- Holds the end of a thin sealing band at the corner of a linear stage, and closes the opening between the stage's cover and its end cap to under 2.5 mm.
- Heights are in mm from the base's underside.
- Seat: a flat ear on the end plate, 12 wide, 25 to 42.5 up, with M3 threads 31 and 39 up in the middle of its width.
- Band: stainless, 0.1 thick, 25 to 53 up, with slotted holes for those screws. It is clamped without tension; the passing carriage drags it with about 4 N.
- Cover: its side is flush with the ear from 43 to 58 up, and must not be pressed.
- End cap: it leaves a space 12 wide, 4.5 deep from the ear, and 24.5 to 58.5 up. The space's outer corners at top and bottom are rounded to 2.6.
- Four of the twelve in each machine have no band.
- 720 a year.

Two jobs meet in one small bar: its lower half is a jaw and its upper half fills a gap. It is milled from 6061-T6, tumbled and anodised.

The bar measures 11 × 4 × 33 mm. With the band under it, 0.4 mm stays free toward the cap's side and 0.5 mm above and below, well under the 2.5 mm allowed. Without a band the side gap is 0.5 mm.

The jaw bears on the ear from 25 to 42.5 mm up. Above that the face steps back by 0.5 mm. Without the step the bar would also bear on the cover, and the jaw could miss the band.

Two countersunk M3 screws hold it. Their heads stay flush, since a raised head would strike the cap. The drag of 4 N is small for two screws. The outer edges at top and bottom are rounded to 2 mm, which keeps them nearly 0.4 mm clear of the cap's round corners; square edges would strike there.

CAD program (OpenSCAD, mm):

```openscad
// Strip clamp. Presses the side strip on the end plate's ear, and closes the cap beside the cover; y = 0 is its jaw

$fn = 96;
eps = 0.01;

COVER_TOP = 58;
COVER_EDGE_Z = 43;
CAP_PLAY = 0.5;
EAR_TOP = COVER_EDGE_Z - CAP_PLAY;
STRIP_Z = [25, 53];
STRIP_CLAMP_L = 11;
STRIP_CLAMP_T = 4;
STRIP_CLAMP_R = 2;
STRIP_SCREW_Z = [31, 39];
STRIP_CLAMP_RELIEF = 0.5;
CLEAR = 3.4;  // M3
HEAD = 6.72;  // ISO10642 M3

// The clamp's side view: y to the right, z up
module outline() {
    difference() {
        hull() {
            translate([0, STRIP_Z[0]])
                square([STRIP_CLAMP_T - STRIP_CLAMP_R, COVER_TOP - STRIP_Z[0]]);
            for (z = [STRIP_Z[0] + STRIP_CLAMP_R, COVER_TOP - STRIP_CLAMP_R])
                translate([STRIP_CLAMP_T - STRIP_CLAMP_R, z])
                    circle(STRIP_CLAMP_R);
        }
        translate([-eps, EAR_TOP])
            square([STRIP_CLAMP_RELIEF + eps, COVER_TOP - EAR_TOP + eps]);
    }
}

// A countersunk hole down from z = 0
module countersink(depth) {
    rim = HEAD / 2;
    hole = CLEAR / 2;
    rotate_extrude()
        polygon([[0, eps], [rim, eps], [rim, 0], [hole, hole - rim],
                 [hole, -depth - eps], [0, -depth - eps]]);
}

difference() {
    rotate([90, 0, 90])
        linear_extrude(STRIP_CLAMP_L, center = true)
            outline();
    for (z = STRIP_SCREW_Z)
        translate([0, STRIP_CLAMP_T, z])
            rotate([-90, 0, 0])
                countersink(STRIP_CLAMP_T);
}
```
